The output shaft of a toggle clamp: a link turns it, and it turns the clamp arm. Datum: the shaft's axis and mid-length; sizes in mm.

- Two bushes, bore 20, from 8 to 14 each side. The shaft's ends must pass through them. Shaft O-rings follow, to 16.2.
- The link, 7.8 thick with an eye of radius 8.5, pushes a tight Ø10 x 16 pin 25 from the axis.
- The arm sits on 16 squares, out to 28 each side. Its cheeks start at 18.5 and need a shoulder at 18.2. With the clamp shut, the squares' diagonals lie along and across the arm.
- Shut, the pin leans 4.6° from the arm's direction toward a hard stop; the contact face lies 13 from the axis, 25 to 30 up.
- Holding torque 380 N m, 15.2 kN at the pin; 2.7 kN at the stop.
- Housing room 18 wide, 36 radius upward.
- 3,000 a year.

Any joint between crank and shaft would have to carry 380 N m in 16 mm of width. So both are one piece, forged in 42CrMo4, then turned, milled, hardened to 40 HRC and ground.

The crank is 15.8 mm wide with an 8.1 mm slot for the link, which loads it evenly through two 3.85 mm cheeks. The slot stops 13 mm from the axis and leaves the hub solid. The pad for the stop grows from the crank's side beyond the pin, so its reaction also pushes the journals against their bushes.

Each square takes half the torque: 190 N m / (0.208 x 16³) = 223 MPa, neglecting its turned-off corners. The corners of the squares are turned to 19.6 mm, so they slip through the 20 mm bushes. The journals are 19.96 mm and end at 18.2 mm, where their shoulders place the arm. Centre holes in both ends serve turning and grinding. A shallow line on each end shows how the arm goes on.

CAD program (build123d, mm):

```python
"""Shaft. Arm shaft and forked crank in one piece, along z."""

import math
from build123d import *

SHAFT_X = 30
CRANK, LINK = 25, 32  # between centres
LEAN = math.degrees(math.asin((LINK - SHAFT_X) / CRANK))  # of the crank when closed
PIN_TIGHT = 9.98
CLEVIS_GAP = 8.1
CRANK_W, CRANK_HUB_R, CRANK_EYE_R, CRANK_SLOT_R = 15.8, 12, 9.5, 13
STOP_PAD_X, STOP_PAD_Z = 13, (25, 30)  # from the shaft, closed; beyond the crank pin, so that the preload seats the journals too
JOURNAL_D, JOURNAL_END = 19.96, 18.2  # the shoulders place the arm, and keep its screw heads off the hub pads
SQUARE, SQUARE_CORNERS, SQUARE_LEAD = 16, 19.6, 0.8
CENTRE_HOLE, INDEX_LINE, INDEX_DEPTH = 3, (3, 8), 0.3
ARM_Y = 28


def outline(corners):
    """A face through corners (x, y) or (x, y, radius)."""
    with BuildSketch() as sketch:
        with BuildLine():
            Polyline([c[:2] for c in corners], close=True)
        make_face()
        for x, y, r in (c for c in corners if len(c) > 2):
            fillet(sketch.vertices().sort_by_distance((x, y, 0))[0], r)
    face = sketch.face()
    return Sketch([face if face.normal_at().Z > 0 else -face])


def span(x0, x1, y0, y1, r=0):
    return outline([(*c, r) if r else c for c in ((x0, y0), (x1, y0), (x1, y1), (x0, y1))])


def revolved(profile):
    """A solid about z from its half section (radius, z)."""
    with BuildPart() as part:
        with BuildSketch(Plane.XZ):
            add(outline(profile))
        revolve(axis=Axis.Z)
    return part.part


def through(d, length, lead=0.3):
    """A through hole with both mouths chamfered, downward from z = 0."""
    return revolved([(0, 0), (d / 2 + lead, 0), (d / 2, -lead), (d / 2, lead - length), (d / 2 + lead, -length), (0, -length)])


def crank_outline(pad_stock=0):
    """The crank points along +y; the stop pad stands upright when the crank leans at dead centre."""
    slope = math.asin((CRANK_HUB_R - CRANK_EYE_R) / CRANK)
    flank = [(CRANK_HUB_R * math.cos(slope), CRANK_HUB_R * math.sin(slope)), (CRANK_EYE_R * math.cos(slope), CRANK + CRANK_EYE_R * math.sin(slope))]
    low, high, face = *STOP_PAD_Z, STOP_PAD_X + pad_stock
    with BuildSketch() as sketch:
        Circle(CRANK_HUB_R)
        with Locations((0, CRANK)):
            Circle(CRANK_EYE_R)
        add(outline(flank + [(-x, y) for x, y in flank[::-1]]))
        with Locations(Rot(0, 0, LEAN)):
            add(outline([(6, low - 12), (STOP_PAD_X, low), *([(face, low + 2 * pad_stock), (face, high - pad_stock / 2)] if pad_stock else []), (STOP_PAD_X, high), (6, high + 2.5)]))
    return sketch.sketch


def shaft_end_profile():
    """From the end of the shaft in to the crank's side."""
    corner, journal = SQUARE_CORNERS / 2, JOURNAL_D / 2
    return [(corner - SQUARE_LEAD, ARM_Y), (corner, ARM_Y - SQUARE_LEAD), (corner, JOURNAL_END), (journal, JOURNAL_END - 0.6), (journal, CRANK_W / 2)]


def square_outline():
    with BuildSketch() as sketch:
        Rectangle(SQUARE, SQUARE, rotation=45 + LEAN)
    return sketch.sketch


end = shaft_end_profile()
with BuildPart() as shaft:
    extrude(crank_outline(), CRANK_W / 2, both=True)
    with BuildSketch():
        add(span(-CRANK, CRANK, 0, 2 * CRANK))
        Circle(CRANK_SLOT_R, mode=Mode.SUBTRACT)
    extrude(amount=CLEVIS_GAP / 2, both=True, mode=Mode.SUBTRACT)
    add(revolved([(0, ARM_Y), *end, *[(r, -z) for r, z in end[::-1]], (0, -ARM_Y)]))
    with Locations((0, CRANK, CRANK_W / 2)):
        add(through(PIN_TIGHT, CRANK_W), mode=Mode.SUBTRACT)
    for way in (-1, 1):
        with BuildSketch(Plane.XY.offset(way * JOURNAL_END)):
            Circle(JOURNAL_D)
            add(square_outline(), mode=Mode.SUBTRACT)
        extrude(amount=way * ARM_Y, mode=Mode.SUBTRACT)
        add(revolved([(0, way * ARM_Y), (CENTRE_HOLE / 2, way * ARM_Y), (0, way * (ARM_Y - CENTRE_HOLE / 2 / math.tan(math.radians(30))))]), mode=Mode.SUBTRACT)
        # index line toward the joint of arm and cap
        with Locations(Rot(0, 0, LEAN) * Pos(0, sum(INDEX_LINE) / 2, way * ARM_Y) * Rot(0, 45, 0)):
            Box(INDEX_DEPTH * math.sqrt(2), INDEX_LINE[1] - INDEX_LINE[0], INDEX_DEPTH * math.sqrt(2), mode=Mode.SUBTRACT)

result = shaft.part
```
